In a folding robot arm, the lower link swings round a toothed pulley that stands still. The belt from it turns the elbow. Design that pulley; heights are from the end of the spigot that carries it.

- Spigot: diameter 54.92, bore 30; six M4 threads on 43 mm, the first at 0°, and a 4 mm dowel at 30°.
- Belt: 5 mm round-tooth pitch, 15 wide, from 1 to 16 mm up. The ratio needs 64 teeth. One tooth gap stands 1.9° anticlockwise of the first screw, seen from above.
- The axis is upright, and the belt is put on from above.
- A 26 mm shaft turns in the bore. Its flange, diameter 58, begins at 11 mm, and a wide disc at 19 mm.
- The link turns round it: floor 7 mm below, walls at radius 59.
- Torque: 40 N m at peak.
- Quantity: 120 a year.

The shaft's flange dips into the space that a solid pulley would fill, so this one is a cup. I turn it from 6061 bar, mill the grooves and anodise it.

The cup is 64 mm wide, 3 mm clear of the flange all round. Its floor is 6 mm thick: M4 heads on it end at 10 mm, 1 mm under the turning flange. Below, a short skirt fits over the spigot and centres the teeth.

The toothed face is 17 mm high for a 15 mm belt. As the axis is upright, a flange of 108 mm under the teeth stops the belt from sinking. There is none above, where the belt goes on.

At 40 N m the belt pulls with 40 / 0.051 = 785 N. If the screws slipped, the dowel alone would carry 40 / 0.0215 = 1,860 N, or 148 MPa in shear. It also fixes the angle of the teeth, on which the hand's direction depends.

CAD program (CadQuery, mm):

```python
"""Shoulder pulley."""

import math
import cadquery as cq


def polar(radius, angle, centre=(0, 0)):
    return (centre[0] + radius * math.cos(math.radians(angle)), centre[1] + radius * math.sin(math.radians(angle)))


def ring(diameter, count, start=0, centre=(0, 0)):
    return [polar(diameter / 2, start + 360 * k / count, centre) for k in range(count)]


CLEARANCE = {3: 3.4, 4: 4.5, 5: 5.5, 6: 6.6, 8: 9}
EASY = 0.02
BELT_PITCH = 5
BELT_LAND = 0.57
GROOVE_W, GROOVE_DEPTH, PULLEY_FACE = 3.2, 2.2, 17
PULLEY_FLANGE, FLANGE_OVER = 1.5, 3  # the shafts stand upright, so a flange under the teeth keeps each belt up
ARM_BEARING = dict(bore=55, outside=120, width=15, track=85, roller=6, inner=ring(65, 8), outer=ring(105, 8, 22.5), tap=5)
HEAD_BORE = 30
LINK, FOLD = 190, 38  # both links between centres; how far each is swung back from square to the reach
LARGE_TEETH, SMALL_TEETH = 64, 32
SHOULDER_PULLEY_SCREWS, SHOULDER_PULLEY_DOWELS, SHOULDER_PULLEY_WEB = ring(43, 6, 0), ring(43, 1, 30), 6
SHAFT_FLANGE = (58, 8)
IDLER_TEETH, IDLER_U, IDLER_V = 20, 95, 34.8  # it runs inside the belt and draws it out until it is 625 long


def pitch_radius(teeth):
    return teeth * BELT_PITCH / (2 * math.pi)


def flange_radius(teeth):
    return round(pitch_radius(teeth)) + FLANGE_OVER


def toothed(teeth, width):
    """A pulley's toothed rim, with a groove on the x axis."""
    tip = pitch_radius(teeth) - BELT_LAND
    grooves = (
        cq.Workplane("XY")
        .polarArray(tip, 0, 360, teeth)
        .slot2D(2 * GROOVE_DEPTH, GROOVE_W)
        .extrude(width)
    )
    return cq.Workplane("XY").circle(tip).extrude(width).cut(grooves)


def belt_run(wheels):
    """A belt's pitch line, anticlockwise round wheels of (centre, teeth): their radii, each span's outward angle, the length on each wheel and the length up to it."""
    radii, normals, spans = [pitch_radius(teeth) for _, teeth in wheels], [], []
    for ((x0, y0), near), ((x1, y1), far) in zip(wheels, wheels[1:] + wheels[:1]):
        apart, step = math.hypot(x1 - x0, y1 - y0), pitch_radius(near - far)
        normals.append(math.degrees(math.atan2(y1 - y0, x1 - x0) - math.acos(step / apart)))
        spans.append(math.sqrt(apart**2 - step**2))
    arcs = [math.radians((normals[k] - normals[k - 1]) % 360) * radius for k, radius in enumerate(radii)]
    return radii, normals, arcs, [sum(arcs[:k]) + sum(spans[:k]) for k in range(len(wheels) + 1)]


def meshing(wheels, groove, k):
    """The angle nearest 0 at which wheel k has a groove, when the belt meshes and the first wheel has one at this angle."""
    radii, normals, _, starts = belt_run(wheels)
    tooth = math.radians(groove - normals[-1]) * radii[0]
    return math.remainder(normals[k - 1] + math.degrees((tooth - starts[k]) / radii[k]), 360 / wheels[k][1])


LOWER_WHEELS = [((LINK, 0), SMALL_TEETH), ((IDLER_U, IDLER_V), IDLER_TEETH), ((0, 0), LARGE_TEETH)]
SHOULDER_CLOCK = meshing(LOWER_WHEELS, 2 * FOLD, 2) + (180 - FOLD) % (360 / LARGE_TEETH)

web = cq.Workplane("XY").transformed(rotate=(0, 0, -SHOULDER_CLOCK))
screws = web.pushPoints(SHOULDER_PULLEY_SCREWS).circle(CLEARANCE[4] / 2).extrude(SHOULDER_PULLEY_WEB)
dowels = web.pushPoints(SHOULDER_PULLEY_DOWELS).circle((4 + EASY) / 2).extrude(SHOULDER_PULLEY_WEB)

pulley = (
    toothed(LARGE_TEETH, PULLEY_FACE)
    .union(cq.Workplane("XY").circle(flange_radius(LARGE_TEETH)).extrude(-PULLEY_FLANGE))
    .union(cq.Workplane("XY").circle(34).extrude(-3))
    .cut(cq.Workplane("XY").circle(ARM_BEARING["bore"] / 2).extrude(-3))
    .cut(
        cq.Workplane("XY", origin=(0, 0, SHOULDER_PULLEY_WEB))
        .circle((SHAFT_FLANGE[0] + 6) / 2)
        .extrude(PULLEY_FACE - SHOULDER_PULLEY_WEB)
    )
    .cut(cq.Workplane("XY").circle(HEAD_BORE / 2).extrude(SHOULDER_PULLEY_WEB))
    .cut(screws)
    .cut(dowels)
)

result = pulley
```
